A car's brake pipe, with its M10 x 1 nut and DIN 74234 F flare, has to be joined to the M12 x 1 outlet of a handbrake cylinder. The pipe needs 7 mm of full thread and its seat 10 mm below the outer face. Taking the cylinder's 20 mm boss face as datum, the port is relieved to 14.5 mm for the first 1.5 mm, then narrows in a 118° cone to its thread, which starts about 2.25 mm down, and 24.5 mm down it meets the axis of a 19.05 mm bore, 35° off square; the fitting mustn't stand into that bore. An aluminium sealing washer, 14 x 18 x 1.5 mm, lies on the boss and needs centring. The joint is tightened to 20 Nm and holds glycol fluid at 16 MPa, in a car that gets wet and dirty. We need 1,500 a year.

Free-cutting steel 11SMnPb30 takes both threads well. I turn the adapter from bar, mill a 17 mm hexagon for the spanner and have it zinc plated and passivated black, as plain blacking would soon rust in the wet. A 20 mm collar covers the sealing washer.

The shank is 10.5 mm long, which puts it 9 mm into the port beyond the washer. With its end chamfered 0.8 mm, it stays just short of the bore. Its last 7 mm carry the M12 thread.

The pipe port is drilled 9 mm in diameter and 10 mm deep, and tapped 8.5 mm deep. With a hexagon 9 mm high, the seat lies 1 mm below the collar's underside, inside the shank. A 12 mm shank would leave at most 1.5 mm of wall there, right where both tightening loads pull. So the shank has a 14 mm neck under the collar, which makes that wall 2.5 mm beside the drilling. The neck also centres the washer and tapers down into the port's relief. A 3.5 mm hole carries the fluid through.

The part in FreeCAD (millimetres):

```python
"""Adapter; z runs outward from the collar's underside, which the sealing washer holds 1.5 mm off the boss face."""

import FreeCAD as App
import Part
from FreeCAD import Vector
from math import cos, radians, sin, tan

EDGE = 0.5
PORT_D = 12
PORT_PITCH = 1
GASKET_T = 1.5
ADAPTER_AF, ADAPTER_H, COLLAR_D, COLLAR_T = 17, 9, 20, 1.5
ADAPTER_L = 10.5
ADAPTER_BORE = 3.5
ADAPTER_NECK_D, ADAPTER_NECK_L = 14, 2.5  # the wall round the flare's seat, which also centres the sealing washer
PIPE_D, PIPE_TAP, PIPE_DRILL = 10, 8.5, 10  # port for a DIN 74234 F flare, with 7 of full thread


def point(d):
    """The length of a 118 degree drill's point."""
    return d / 2 / tan(radians(59))


def turned(profile):
    """A solid turned about z from its (radius, z) points."""
    points = [Vector(x, 0, z) for x, z in profile]
    face = Part.Face(Part.makePolygon(points + points[:1]))
    return face.revolve(Vector(0, 0, 0), Vector(0, 0, 1), 360)


def drilled(d, depth, tap_depth, tap):
    """A drilled hole down from z = 0, with its thread."""
    return turned([(0, 0), (tap / 2, 0), (tap / 2, -tap_depth), (d / 2, -tap_depth),
                   (d / 2, -depth), (0, -depth - point(d))])


r, neck = PORT_D / 2, ADAPTER_NECK_D / 2

# shank, neck and collar
shank = turned([(0, -ADAPTER_L), (r - 0.8, -ADAPTER_L), (r, 0.8 - ADAPTER_L), (r, -ADAPTER_NECK_L), (neck, -GASKET_T),
                (neck, 0), (COLLAR_D / 2, 0), (COLLAR_D / 2, COLLAR_T), (0, COLLAR_T)])

# hexagon with its corners chamfered at the outer end
corner_r = ADAPTER_AF / 2 / cos(radians(30))
corners = [Vector(corner_r * cos(radians(a)), corner_r * sin(radians(a)), 0) for a in range(30, 390, 60)]
hexagon = Part.Face(Part.makePolygon(corners + corners[:1])).extrude(Vector(0, 0, ADAPTER_H))
envelope = turned([(0, 0), (COLLAR_D / 2, 0), (COLLAR_D / 2, ADAPTER_H - 1.2),
                   (ADAPTER_AF / 2 - EDGE, ADAPTER_H), (0, ADAPTER_H)])

adapter = shank.fuse(hexagon.common(envelope)).removeSplitter()
adapter = adapter.cut(drilled(PIPE_D - PORT_PITCH, PIPE_DRILL, PIPE_TAP, PIPE_D).translated(Vector(0, 0, ADAPTER_H)))
adapter = adapter.cut(Part.makeCylinder(ADAPTER_BORE / 2, ADAPTER_L + ADAPTER_H + 2, Vector(0, 0, -ADAPTER_L - 1)))

result = adapter
Part.show(result)
```
